Between the motor and the ball screw of an electric brake sits a 4:1 planetary stage, and this is its planet wheel.

- It meshes with a steel sun of 18 teeth and a moulded plastic ring of 54, both module 1 with 20 degree teeth. The ring is 8 mm wide.
- Its axis runs 18 mm from the sun's.
- It turns on a needle cage, 5 mm inside, 8 mm outside and 8 mm long, which rolls directly in its bore. There are 8.5 mm between the carrier and the pin's head.
- Peak motor torque is 3 N m, shared by three planets. It reverses at every brake release.
- Motor speed goes up to 5,000 rpm; the space is greased.
- Three go into each unit, so 900,000 a year.

Centre distance and module leave one answer for the teeth: 2 x 18 - 18 = 18. The tip diameter is 20 mm and the root 15.5 mm.

The sun's 3 N m at 9 mm radius is 333 N, or 111 N for each planet. With a form factor of about 0.3, a tooth 8 mm wide sees 111 / (8 x 1 x 0.3) = 46 MPa. That is modest, but every tooth is bent one way by the sun and the other way by the ring, again and again.

The bore decides the material. Needles roll straight on it, so it must be hard and round. I take 16MnCr5, turn the blank, hob the teeth, case-harden to 58 HRC and grind. The 8 mm bore leaves a rim of 3.75 mm under the teeth, ample for the case and a tough core.

The width of 8 mm matches ring and cage and leaves half a millimetre of end play. The teeth are cut 0.12 mm thin for backlash, so the mesh does not bind when it warms.

CAD program (CadQuery, mm):

```python
"""Planet."""

import math
import cadquery as cq

MODULE = 1
PLANET = 18
GEAR_W = 8
BACKLASH = 0.12
PLANET_BORE = 8


def gear(teeth, root, tip, backlash):
    """Involute teeth of 20 degrees, the first on +x."""
    pitch, pressure = MODULE * teeth / 2, math.radians(20)
    base = pitch * math.cos(pressure)
    start = max(base, root)
    middle = (start + tip) / 2

    def polar(r, angle):
        return r * math.cos(angle), r * math.sin(angle)

    def flank(r, side, k):
        roll = math.acos(min(base / r, 1))
        half = (math.pi * MODULE / 2 - backlash) / (2 * pitch) + math.tan(pressure) - pressure - math.tan(roll) + roll
        return polar(r, side * half + 2 * math.pi * k / teeth)

    sketch = cq.Workplane("XY").moveTo(*flank(root, -1, 0))
    for k in range(teeth):
        if root < start:
            sketch = sketch.lineTo(*flank(start, -1, k))
        sketch = (
            sketch.threePointArc(flank(middle, -1, k), flank(tip, -1, k))
            .threePointArc(polar(tip, 2 * math.pi * k / teeth), flank(tip, 1, k))
            .threePointArc(flank(middle, 1, k), flank(start, 1, k))
        )
        if root < start:
            sketch = sketch.lineTo(*flank(root, 1, k))
        sketch = sketch.threePointArc(polar(root, 2 * math.pi * (k + 0.5) / teeth), flank(root, -1, k + 1))
    return sketch.close()


planet = (
    gear(PLANET, MODULE * (PLANET / 2 - 1.25), MODULE * (PLANET / 2 + 1), BACKLASH)
    .extrude(GEAR_W)
    .faces(">Z")
    .workplane(origin=(0, 0, GEAR_W))
    .hole(PLANET_BORE)
)

result = planet
```
